A cable chain ends on a moving carriage, but its last pin is well beyond the carriage's edge. Make the piece that bridges the gap. Datum: the middle of the carriage's length, midway between the track's two rails, x along the track. The carriage's deck ends at x = −395 and y = −860, and has M8 threads at x = −372 and −324, y = −810 and −750. The chain is 150 mm wide and centred on y = −780. Its last pin is at x = −710, and from there it runs off toward −x. Its end bracket lies flat and takes two M6 screws at x = −628, y = −842 and −718. Beyond the pin the chain should lie flat for at least one and a half links of 92 mm. Chain and cables press on the outer end with about 100 N, and it may sink 5 mm. Fitters reach past it. 300 a year.

Nothing here needs a bend: the deck's top and the chain's underside can share one flat plate. It is 8 mm S235, laser-cut, 568 mm long and 158 mm wide, so the chain has 4 mm to spare on each side. It runs from x = −300 to −868, which is 158 mm past the pin, or 1.7 links.

From the deck's edge it overhangs 473 mm. With 100 N at the tip it sinks 100 × 473³ / (3 × 210,000 × 6,740) = 2.5 mm, half of what is allowed, and the stress at the edge is 28 MPa.

Four 9 mm holes take the M8 screws into the deck. The chain's two M6 screws go into threads in the plate itself, so no nuts hang below. Both faces have their edges broken by 0.5 mm, because hands pass it during service.

The part in CadQuery (millimetres):

```python
"""Chain tongue."""

import cadquery as cq

CARRIAGE_X = -90  # from the middle of the track
CHAIN_Y = -780
CHAIN_W = 150
CHAIN_MOVING = -800
CHAIN_TAB = (64, 100)
TONGUE_X, TONGUE_T = (-868, -300), 8
EDGE_BREAK = 0.5
CLEARANCE = {3: 3.4, 4: 4.5, 5: 5.5, 6: 6.6, 8: 9, 10: 11, 12: 13.5, 16: 17.5, 20: 22}


def grid(xs, ys):
    return [(x, y) for x in xs for y in ys]


CHAIN_FOOT = grid([sum(CHAIN_TAB) / 2], (-62, 62))  # from the last pin: screws through the cables' clamp and the chain's end bracket, tightened to 3 N m
TONGUE_SCREWS = grid((-372, -324), (CHAIN_Y - 30, CHAIN_Y + 30))
TONGUE_THREADS = [(CHAIN_MOVING - CARRIAGE_X + x, CHAIN_Y + y) for x, y in CHAIN_FOOT]


def make_chain_tongue():
    return (
        cq.Workplane("XY", origin=(sum(TONGUE_X) / 2, CHAIN_Y, 0))
        .box(TONGUE_X[1] - TONGUE_X[0], CHAIN_W + 8, TONGUE_T, centered=(True, True, False))
        .edges("|Z")
        .fillet(6)
        .faces("<Z or >Z")
        .edges()
        .chamfer(EDGE_BREAK)
        .faces(">Z")
        .workplane(origin=(0, 0, 0))
        .pushPoints(TONGUE_SCREWS)
        .hole(CLEARANCE[8])
        .pushPoints(TONGUE_THREADS)
        .hole(6)
    )


result = make_chain_tongue()
```
